Thirty a year are needed of the floor and two end walls of a vehicle's watertight equipment box, used in rain and mud; the datum is the middle of the floor's underside, with x across, y along and z up. Side plates close the box at x ±312, y ±635 and z 295, two 19 kg batteries reach y ±589, and two lashing rings pull 1 kN each on the +y wall. The −y wall takes M8 screws at x ±286, z 140 and 245, and an M16 gland at (125, 235); the +y wall takes an M16 stud at (150, 255) and fittings with 60, 28, 44 and 44 mm openings at (−225, 150), (225, 150), (−160, 255) and (0, 255), whose M4 screw pairs lie level at 76, 44, 60 and 60 mm pitch, while M6 screws pass the floor at x ±267, y ±188 and ±362, and each end needs an M10 drain plug, held by a weld nut. Three crossmembers, 20 mm high, are welded to the floor across its whole width at y −400, 0 and 400.

Water and dirt gather where floor meets end wall, so I want no seam there. One blank of 2 mm S235, laser-cut and folded up at both ends, gives floor and walls with two bends. Only the long edges against the side plates are left to weld. At 30 a year this needs no tool beyond the press brake.

The tub is 624 mm wide, to fit between the side plates, and 1,270 mm long outside. Its bends have a 2 mm inside radius.

All holes are cut in the flat. Screw holes are clearance size: 9 mm for M8, 6.6 for M6 and 4.5 for M4. The gland and the stud get 16.2 mm. The drains are four 11 mm holes, one in each bay that the crossmembers part off. The end bays have theirs at y ±610, in the narrow strips between the batteries and the end walls, where a plug can be reached from below. They lie at x −90 and 90, at opposite ends.

With drains at the ends only, the crossmembers would dam up to 20 mm of water in the two middle bays, where the electrics stand. These bays therefore drain at (−90, −100) and (90, 100), between the middle crossmember and the M6 screws. Each of the four holes takes an M10 nut and plug. The nuts are 8 mm high and would hold back as much water if they stood on the floor inside, so they are welded tight to its underside, all round.

The sheet is too thin to hold a ring's pull at one spot, so the rings need backing plates.

CAD program (build123d, mm):

```python
"""Hull tub. Here z counts from the ground, so the floor's underside, the brief's datum, lies at z = 300."""

from build123d import *

HULL_L, HULL_W, FLOOR_Z, HULL_TOP = 1270, 630, 300, 595
TUB_T, SIDE_T = 2, 3
END_Y, SIDE_X = HULL_L / 2, HULL_W / 2
IN_Y, IN_X, IN_Z = END_Y - TUB_T, SIDE_X - SIDE_T, FLOOR_Z + TUB_T
DRAINS = [(-90, -610), (-90, -100), (90, 100), (90, 610)]  # one in each bay between the crossmembers; their weld nuts go on the underside
FOOT_X = 286
FOOT_BOLTS = (440, 545)
GLAND_HOLE = 16.2
GLAND_X = 125
GLAND_Z = 535
PLATE_Y = 275
PLATE_FIX = (534, 174)
ISOLATOR_X, CHARGE_X, FITTING_Z = -225, 225, 450
BLOCK_X, TOW_X, DOME_X, UPPER_Z = -160, 0, 150, 555
BLOCK_D = 44
BLOCK_FIX = 60
TOW_D = 44
TOW_FIX = 60
ISOLATOR_D = 60
ISOLATOR_FIX = 76
CHARGE_D = 28
CHARGE_FIX = 44


def corners(size, at=(0, 0)):
    return sorted({(at[0] + i * size[0] / 2, at[1] + k * size[1] / 2) for i in (-1, 1) for k in (-1, 1)})


def rounded(points, radii):
    """A face through the points, each corner rounded by its radius."""
    with BuildSketch(mode=Mode.PRIVATE) as shape:
        with BuildLine():
            Polyline(*points, close=True)
        make_face()
        for point, r in zip(points, radii):
            if r:
                fillet(shape.vertices().sort_by_distance((*point, 0))[0], r)
    face = shape.sketch.face()
    return face if face.normal_at().Z > 0 else -face


def folded(points, t):
    """The section of a sheet that lies to the left of the points, bent to an inside radius of its thickness."""
    line = [Vector(p) for p in points]
    left = [(b - a).normalized().rotate(Axis.Z, 90) for a, b in zip(line, line[1:])]
    pairs = list(zip(left[:1] + left, left + left[-1:]))
    other = [p + (a + b) * (t / (1 + a.dot(b))) for p, (a, b) in zip(line, pairs)]
    near = [0] + [2 * t if a.cross(b).Z > 0 else t for a, b in pairs[1:-1]] + [0]
    far = [3 * t - r if r else 0 for r in near]
    return rounded([(p.X, p.Y) for p in line + other[::-1]], near + far[::-1])


FOOT_HOLES = [(x, z) for x in (-FOOT_X, FOOT_X) for z in FOOT_BOLTS]
WALL_FITTINGS = [(ISOLATOR_D, ISOLATOR_FIX, (ISOLATOR_X, FITTING_Z)), (CHARGE_D, CHARGE_FIX, (CHARGE_X, FITTING_Z)), (BLOCK_D, BLOCK_FIX, (BLOCK_X, UPPER_Z)), (TOW_D, TOW_FIX, (TOW_X, UPPER_Z))]
WALL_SCREWS = [p for _, fix, at in WALL_FITTINGS for p in corners((fix, 0), at)]
PLATE_PLACES = [p for way in (1, -1) for p in corners(PLATE_FIX, (0, way * PLATE_Y))]

section = folded([(-END_Y, HULL_TOP), (-END_Y, FLOOR_Z), (END_Y, FLOOR_Z), (END_Y, HULL_TOP)], TUB_T)
front = [(9, FOOT_HOLES), (GLAND_HOLE, [(GLAND_X, GLAND_Z)])]
rear = [(d, [at]) for d, _, at in WALL_FITTINGS] + [(GLAND_HOLE, [(DOME_X, UPPER_Z)]), (4.5, WALL_SCREWS)]
with BuildPart() as tub:
    with BuildSketch(Plane.YZ):
        add(section)
    extrude(amount=IN_X, both=True)
    for y, holes in ((-IN_Y, front), (END_Y, rear)):
        with BuildSketch(Plane.XZ.offset(-y)):
            for d, places in holes:
                with Locations(*places):
                    Circle(d / 2)
        extrude(amount=TUB_T, mode=Mode.SUBTRACT)
    for d, places in ((11, DRAINS), (6.6, PLATE_PLACES)):
        with Locations(*[(x, y, IN_Z) for x, y in places]):
            Hole(d / 2, TUB_T)

result = tub.part
```
